The fork carriage of a pallet stacker needs an upright plate that joins two forks to two roller cheeks. Loads also rest against its front face. Heights are from the forks' top, widths from the centre line.

- The forks pass below it, from 160 to 340 mm each side.
- Heel plates of 20 mm stand beside each fork and rise behind the plate. The outer ones start at 340 mm and run past the plate's end. The inner ones, at 140 to 160 mm, also reach into the plate's thickness, up to 70 mm high. They are pushed up from below, once the forks are on.
- The cheeks stand behind it at 217 to 237 mm, from 15 to 430 mm high.
- Two M18 × 1 sensors look forward at 190 mm, 25 mm high.
- The payload is 1,400 kg, centred 600 mm ahead.
- Nothing may stand proud of the front face.

This plate has to pass the forks' moment sideways, from heel plates to cheeks that aren't in line. It is one flat piece of 20 mm S355, laser-cut, welded only from behind so that the front stays clear for loads.

It is 680 mm wide and ends at the outer heel plates, which run past it unbroken. It is 440 mm high, so the cheeks can be welded over their full length.

The inner heel plates stand in slots open at the bottom, 22 mm wide and 90 mm high. That gives 1 mm each side to push the plates up after the forks are on, and the slots' round upper corners avoid a notch.

A window of 240 × 220 mm takes 8 kg out of the middle, between the inner heel plates. Its corners have a radius of 30 mm. The sensor holes are tapped straight into the plate.

CAD program (build123d, mm):

```python
"""Carriage plate, drawn flat: the forks' top lies at y = 400, the centre line at x = 0 and the front face at z = 0."""

from build123d import *

SIDES = (-1, 1)
LEG_X = 250
RAISED = 155
LIFTED = 2 * RAISED
FORK_TOP = 90 + LIFTED
FORK_W = 180
BACK_T = 20
BACK_HALF = LEG_X + FORK_W / 2
BACK_H = 440
HEEL_T = 20
HEEL_X = LEG_X - FORK_W / 2 - HEEL_T
HEEL_SLOT_H = 90
HEEL_PLAY = 1
HEEL_SENSOR = (190, FORK_TOP + 25)  # faces a pallet's deck or the stillage's base rail


def mirrored(corners):
    """The right half of an outline, followed by its left half."""
    return [*corners, *[(-c[0], *c[1:]) for c in reversed(corners)]]


def profile(*corners):
    """A face from its corners; a third number rounds that corner."""
    face = Face(Wire.make_polygon([c[:2] for c in corners]))
    for corner in corners:
        if len(corner) > 2 and corner[2]:
            face = face.fillet_2d(corner[2], [face.vertices().sort_by_distance((*corner[:2], 0))[0]])
    return face


def outline(*corners, mode=Mode.ADD):
    add(profile(*corners), mode=mode)


def rectangle(u0, u1, v0, v1, r=0, mode=Mode.ADD):
    outline((u0, v0, r), (u1, v0, r), (u1, v1, r), (u0, v1, r), mode=mode)


def holes(diameter, spots):
    with Locations(*spots):
        Circle(diameter / 2, mode=Mode.SUBTRACT)


with BuildPart() as plate:
    with BuildSketch():
        outline(*mirrored([(BACK_HALF, FORK_TOP), (BACK_HALF, FORK_TOP + BACK_H, 20)]))
        rectangle(-120, 120, FORK_TOP + 110, FORK_TOP + BACK_H - 110, 30, Mode.SUBTRACT)
        for side in SIDES:  # slots for the inner heel plates
            rectangle(*sorted((side * (HEEL_X - HEEL_PLAY), side * (HEEL_X + HEEL_T + HEEL_PLAY))), FORK_TOP - BACK_T, FORK_TOP + HEEL_SLOT_H, BACK_T / 2, Mode.SUBTRACT)
        holes(18, mirrored([HEEL_SENSOR]))
    extrude(amount=BACK_T)

result = plate.part
```
